We need the front pressure plate of an electrolyser stack, 20 a year. It spreads the pull of 28 rods over a pack of 200 x 360 mm and slides outward up to 1 mm as the pack warms.

From the pack's centre, x across and z up:
- Rods at x ±109, eleven a side, 37.5 mm apart about z 0; and at z ±204, x 0 and ±50. Each wears an insulating sleeve of 13.5 mm with a 30 mm flange and pulls up to 2.97 kN.
- Within z ±95 the pack pushes back mainly between x 80 and 100 on each side.
- Plastic lye stubs, 24 mm, pass at x ±65, z -153.
- Guide bars, 8 mm, enter up to 5 mm at (-65, ±125), (65, -125) and (82, 125), and must slide.

The stack stands on this plate's lower edge. Lye may drip on it. Stay within 300 x 500 mm.

Bending by the side rods sets the thickness. At worst the pack pushes back at x 80, a lever of 29 mm. On a strip one rod pitch wide, 10 mm thick, that gives 2,970 x 29 / 625 = 138 MPa, below the roughly 200 MPa at which 304 yields. At 8 mm it would be 215 MPa. The stainless grade also stands lye drips without paint.

A flat plate with 34 holes suits laser cutting, with no tool to pay for. The outline is 260 x 450 mm: the sleeves' flanges reach x 124 and z 219, so 6 mm is left outside them. The straight lower edge is the foot.

Rod holes are 14 mm, half a millimetre over the sleeves, because laser-cut holes stray and taper a little. Guide holes are 8.5 mm, so the plate slides. The two port holes are 38 mm, 7 mm clear of the stubs all round. They weaken the plate near the lower corners, so its bow there should be measured under full load.

The model, in OpenSCAD:

```openscad
// End plate. The front one, which floats on the tie rods and the alignment bars.
// Drawn lying down, outer face up: the brief's z is the model's y.

$fn = 96;

PLATE_W = 260;
PLATE_H = 450;
PLATE_T = 10;
PLATE_R = 5;
ROD_HOLE = 14;
PORT_CLEARANCE = 38;
SIDE_RODS = 11;
SIDE_ROD_X = 109;
SIDE_ROD_PITCH = 37.5;
END_RODS = 3;
END_ROD_Z = 204;
END_ROD_PITCH = 50;
PORT_X = 65;
PORT_Z = 153;
ALIGN_X = 65;
ALIGN_Z = 125;
ALIGN_D = 8.5;
KEY_BAR_X = 82;  // the upper right guide bar stands off the pattern, so that the plate goes on only one way

function row(count, pitch) = [for (i = [0 : count - 1]) (i - (count - 1) / 2) * pitch];

RODS = [
    for (x = row(END_RODS, END_ROD_PITCH)) [x, END_ROD_Z],
    for (z = row(SIDE_RODS, SIDE_ROD_PITCH)) [SIDE_ROD_X, -z],
    for (x = row(END_RODS, END_ROD_PITCH)) [-x, -END_ROD_Z],
    for (z = row(SIDE_RODS, SIDE_ROD_PITCH)) [-SIDE_ROD_X, z]
];
INLETS = [[-PORT_X, -PORT_Z], [PORT_X, -PORT_Z]];  // catholyte, anolyte
ALIGNERS = [[-ALIGN_X, -ALIGN_Z], [-ALIGN_X, ALIGN_Z], [ALIGN_X, -ALIGN_Z], [KEY_BAR_X, ALIGN_Z]];

module rounded_rectangle(w, h, r) {
    offset(r = r)
        square([w - 2 * r, h - 2 * r], center = true);
}

module holes(points, d) {
    for (p = points)
        translate(p)
            circle(d = d);
}

module plate() {
    linear_extrude(height = PLATE_T)
        difference() {
            rounded_rectangle(PLATE_W, PLATE_H, PLATE_R);
            holes(RODS, ROD_HOLE);
            holes(INLETS, PORT_CLEARANCE);
            holes(ALIGNERS, ALIGN_D);
        }
}

plate();
```
